- Cuts a 533 mm swath of rough bank grass and throws the clippings to a rear outlet, so it must also move air upward.
- Turns clockwise seen from above, at up to 3,000 r/min, with 14 N m.
- Hub above: a 62 mm flange with two 5 mm drive pins, 24 mm either side of the axis. One M10 bolt from below holds the blade.
- The pins shear at 330 N m when the blade hits something solid; the blade should survive that.
- A fixed guard lies 32 mm above the blade's underside.
- It meets stones and soil, and is resharpened in a workshop.
- 400 a year, plus spares.

A bar with a cutting edge in front and a raised wing behind does both jobs. It is laser cut from 4 mm 42CrMo4, bent, hardened to 46 HRC and ground.

The bar is 56 mm wide. Near each tip the leading side steps out to 35 mm from the centre line, and its corner sweeps 2 × √(264² + 35²) = 533 mm. The edge is ground at 30 degrees with a 0.4 mm land.

Each wing is bent up 35 degrees over a 12 mm radius. Its top stays 15 mm below the guard, and its corners are trimmed so that it keeps inside the tip's circle.

A relief beside each wing frees the bend and leaves a 43 mm neck. The 0.175 kg outside it pulls 0.175 × 0.229 × 314² = 4.0 kN, about 17 mm off the neck's centre: roughly 80 MPa in plane.

The pin holes are 5.4 mm, the bolt hole 10.5 mm.

The part in FreeCAD (millimetres):

```python
"""Blade. Turns clockwise seen from above: each end has a ground edge in front and a lift wing behind."""

import math
import FreeCAD as App
import Part
from FreeCAD import Vector

PLAY = 0.2


def polar(radius, degrees, centre=(0, 0)):
    return centre[0] + radius * math.cos(math.radians(degrees)), centre[1] + radius * math.sin(math.radians(degrees))


BLADE_T = 4
BLADE_R = 264
BLADE_W = 56
BLADE_EDGE = 35
BLADE_PIN_X = 24
BLADE_EDGE_FROM, BLADE_BEVEL, BLADE_LAND, BLADE_NECK = 150, 30, 0.4, 8
WING_FROM, WING_KNEE, WING_L, WING_ANGLE = 195, 25, 24, 35
DRIVE_PIN_D = 5


def outline(*corners):
    """A polygon; a corner (x, y, r) is rounded."""
    points = [Vector(c[0], c[1], 0) for c in corners]
    starts, ends, arcs = [], [], []
    for i, corner in enumerate(corners):
        point = points[i]
        start, end, arc = point, point, None
        if len(corner) == 3:
            radius = corner[2]
            back = (points[i - 1] - point).normalize()
            ahead = (points[(i + 1) % len(points)] - point).normalize()
            angle = back.getAngle(ahead) / 2
            start = point + back * (radius / math.tan(angle))
            end = point + ahead * (radius / math.tan(angle))
            middle = point + (back + ahead).normalize() * (radius / math.sin(angle) - radius)
            arc = Part.Arc(start, middle, end).toShape()
        starts.append(start)
        ends.append(end)
        arcs.append(arc)
    edges = []
    for i, arc in enumerate(arcs):
        edges.append(Part.LineSegment(ends[i - 1], starts[i]).toShape())
        if arc:
            edges.append(arc)
    return Part.Face(Part.Wire(edges))


def folded(points, thickness, radius=None):
    """The section of a folded sheet: points lie on one face, the metal is to their left, radius is the inside one."""
    radius = radius or thickness
    ways = [(Vector(*b) - Vector(*a)).normalize() for a, b in zip(points, points[1:])]
    near, far = [], []
    for point, a, b in zip(points, [ways[0], *ways], [*ways, ways[-1]]):
        across = Vector(*point) + Vector(-a.y - b.y, a.x + b.x, 0) * (thickness / (1 + a.dot(b)))
        turn = a.cross(b).z
        radii = ((), ()) if abs(turn) < 1e-9 else ((radius + thickness,), (radius,))[::1 if turn > 0 else -1]
        near.append((*point, *radii[0]))
        far.append((across.x, across.y, *radii[1]))
    return outline(*near, *far[::-1])


def front(x):
    """The plane across the machine at x, with y and z as its axes."""
    return App.Placement(Vector(x, 0, 0), App.Rotation(Vector(1, 1, 1), 120))


ground = True

half, flat = BLADE_W / 2, WING_KNEE - 6
end = outline((0, -half), (BLADE_EDGE_FROM - 20, -half, 20), (BLADE_EDGE_FROM, -BLADE_EDGE), (BLADE_R, -BLADE_EDGE), (BLADE_R, flat),
              (WING_FROM, flat), (WING_FROM, BLADE_NECK, 10), (WING_FROM - 25, BLADE_NECK, 40), (WING_FROM - 80, half, 40), (0, half))
end = end.extrude(Vector(0, 0, BLADE_T))
wing = folded([(0, 0), (WING_KNEE, 0), polar(WING_L, WING_ANGLE, (WING_KNEE, 0))], BLADE_T, 3 * BLADE_T)
wing.Placement = front(WING_FROM)
end = end.fuse(wing.extrude(Vector(BLADE_R - WING_FROM, 0, 0))).removeSplitter()

# the wing rises by degrees, and stays inside the tip's circle
slope = App.Placement(Vector(0, WING_KNEE, 0), App.Rotation(Vector(1, 0, 0), WING_ANGLE))
for corners in (
    ((WING_FROM, 6), (WING_FROM + 25, WING_L), (WING_FROM, WING_L)),
    ((BLADE_R, 10), (BLADE_R, WING_L), (BLADE_R - 3, WING_L)),
):
    waste = outline(*corners)
    waste.Placement = slope
    end = end.cut(waste.extrude(slope.Rotation.multVec(Vector(0, 0, BLADE_T))))

if ground:
    bevel = outline((-BLADE_EDGE, BLADE_LAND), (-BLADE_EDGE + (BLADE_T - BLADE_LAND) / math.tan(math.radians(BLADE_BEVEL)), BLADE_T), (-BLADE_EDGE, BLADE_T))
    bevel.Placement = front(0)
    end = end.cut(bevel.extrude(Vector(BLADE_R, 0, 0)))

blade = end.fuse(end.rotated(Vector(0, 0, 0), Vector(0, 0, 1), 180)).removeSplitter()
for x, radius in ((0, 10.5 / 2), (BLADE_PIN_X, DRIVE_PIN_D / 2 + PLAY), (-BLADE_PIN_X, DRIVE_PIN_D / 2 + PLAY)):
    blade = blade.cut(Part.makeCylinder(radius, BLADE_T + 2, Vector(x, 0, -1)))

result = blade.removeSplitter()
Part.show(result)
```
